A plastic frame stands on the outside of a finished glove and has to be fixed through 2 mm stretch cloth from the inside, where no sewing machine can go. The frame's foot is ABS, 2 mm thick, 17 mm along the finger and 18 mm across. It has two 2.15 mm holes, 5.8 mm either side of its centre, and the frame is open at both sides, so that tools can reach in. The cloth has 3 mm holes in the same places. It must grip the cloth firmly without crushing it, and the cloth should stay free to stretch along the finger as near to the frame's middle as possible. Pull on the fixing reaches 20 N. Foam covers the inner face. Make 360,000 a year.

I treat this as a twin rivet: a plate inside the glove with two studs that pass through cloth and foot and are staked on top. ABS matches the frame, softens under a hot tip and moulds in a plain two-plate tool.

The plate is 16 mm across but only 8 mm along the finger, so the cloth can stretch under the frame's ends too. It is 1 mm thick, with full round ends and its lower edge rounded by 0.5 mm.

Collars 3 mm across and 1.3 mm high stop it against the foot. They squeeze the 2 mm cloth by about a third, however hard the tool presses. Above them stand the 2 mm studs. Each is moulded 3.2 mm proud of the foot, some 9 mm³, about what a head 3.4 mm across and 1 mm high takes. Ten newtons a stud is about 3 MPa.

The model, in build123d:

```python
"""Clip plate. A twin rivet, pushed through the cloth from inside the sewn glove; a hot tip stakes each stud through the open side of the clip, the frame outside. Drawn staked; staked = False gives the plate as moulded. Origin midway between the studs, on the underside of the clip's foot, Z away from the finger"""

from math import radians, tan
from build123d import *

CLIP_WALL = 2
STUD_D = 2
STUD_Y = 5.8
STUD_PROUD = 3.2
STAKE_D = 3.4
STAKE_H = 1
COLLAR_D, CLAMPED = 3, 1.3  # the collars stop the plate with the cloth squeezed by a third
CLIP_PLATE_L, CLIP_PLATE_W, CLIP_PLATE_T = 8, 16, 1  # short along the digit, so that the cloth stretches under the clip's ends too
DRAFT = 1
LOW, HIGH, MID = Align.MIN, Align.MAX, Align.CENTER
UP, DOWN = (MID, MID, LOW), (MID, MID, HIGH)
staked = True

length = CLIP_WALL if staked else CLIP_WALL + STUD_PROUD
with BuildPart() as plate:
    with BuildSketch(Plane.XY.offset(-CLAMPED)):
        SlotOverall(CLIP_PLATE_W, CLIP_PLATE_L, rotation=90)
    extrude(amount=-CLIP_PLATE_T)
    fillet(plate.edges().group_by(Axis.Z)[0], CLIP_PLATE_T / 2)
    with GridLocations(1, 2 * STUD_Y, 1, 2):
        Cylinder(COLLAR_D / 2, CLAMPED, align=DOWN)
        Cone(STUD_D / 2, STUD_D / 2 - length * tan(radians(DRAFT * 0.6)), length, align=UP)
    if staked:
        with Locations(*[(0, side * STUD_Y, CLIP_WALL) for side in (-1, 1)]):
            Cylinder(STAKE_D / 2, STAKE_H, align=UP)
    chamfer(plate.edges().group_by(Axis.Z)[-1], 0.3)

result = plate.part
```
